- Spacer between the lower halves of two mast panels on a toy forklift, just behind the lift.
- Datum: centre line, midway between the upper and lower slots, in their mid-plane. Sizes in mm.
- Mast panels: 3 thick, inner faces at ±15. Each has two upright slots, 10.25 × 3.25, at heights −14 and +14.
- Deck top at −28.5. The panels' sloping upper edge is at +28.4 here.
- The panels stand in 3.25 wide slots in the deck. Rubber bands under the deck and higher up the mast hold them together.
- A moving plunger passes 6.4 ahead of the datum plane.
- A hand that picks the truck up by its mast squeezes the panels with about 15 N.
- Dry rooms, hand assembly, 3,000 a year.

The room is 57 mm high and the plunger passes close in front, so a flat plate suits better than a block. In 3 mm MDF its front face is 4.9 mm clear of the plunger. The laser cuts it with the same board as its neighbours.

The plate is 29.75 mm wide, 0.125 mm short of each mast panel. Its straight edges keep the panels parallel. Two 10 mm tabs on each edge, 28 mm apart, hold the plate upright to 0.25 / 38 rad = 0.4°, where one tab would let it lean 0.25 / 10 rad = 1.4°. The tabs end flush with the outside.

A height of 44 mm leaves a 3 mm shoulder beyond each tab for the panels to bear on, and stays 6.5 mm above the deck. The tabs pass through the slots and take none of the squeeze, which gives only 15 / ((44 − 2 × 10.25) × 3) = 0.2 MPa on the shoulders. The two panels shut the tie in, so it needs no fastening.

The part in FreeCAD (millimetres):

```python
"""Brace tie, drawn flat: X across the truck, Y up, Z forward.

The origin is on the rear face, 1.5 behind the brief's datum. TIE_Z and TIE_TAB_Z are heights above the floor.
"""

import FreeCAD as App
import Part
from FreeCAD import Vector

BOARD = 3
HALF = BOARD / 2
PLAY = 0.25  # of a tab in its slot
EASE = PLAY / 2  # shoulders that space two panels stand back to the walls of their slots, so that board of 3 +- 0.2 goes together
TAB = 10
FRAME_Y = 16.5  # from the centre line to the middle of each mast panel
FRAME_INNER = FRAME_Y - HALF
TIE_TAB_Z = (66, 94)
TIE_Z = (58, 102)
RIGHT = 270
LEFT = 90


def middle(pair):
    return (pair[0] + pair[1]) / 2


def span(pair):
    return pair[1] - pair[0]


def datum(u, v):
    """The move that brings the station (u, v) to the piece's origin."""
    return Vector(-u, -v, 0)


def tab(wide, way):
    """A tab that ends flush with the panel that it enters."""
    shape = Part.makeBox(wide, EASE + BOARD, BOARD, Vector(-wide / 2, -EASE, 0))
    shape.rotate(Vector(0, 0, 0), Vector(0, 0, 1), way)
    return shape


half_width = FRAME_INNER - EASE
part = Part.makeBox(2 * half_width, span(TIE_Z), BOARD, Vector(-half_width, TIE_Z[0], 0))
tabs = []
for z in TIE_TAB_Z:
    tabs.append(tab(TAB, RIGHT).translated(Vector(FRAME_INNER, z, 0)))
    tabs.append(tab(TAB, LEFT).translated(Vector(-FRAME_INNER, z, 0)))
part = part.multiFuse(tabs).removeSplitter()

result = part.translated(datum(0, middle(TIE_Z)))
Part.show(result)
```
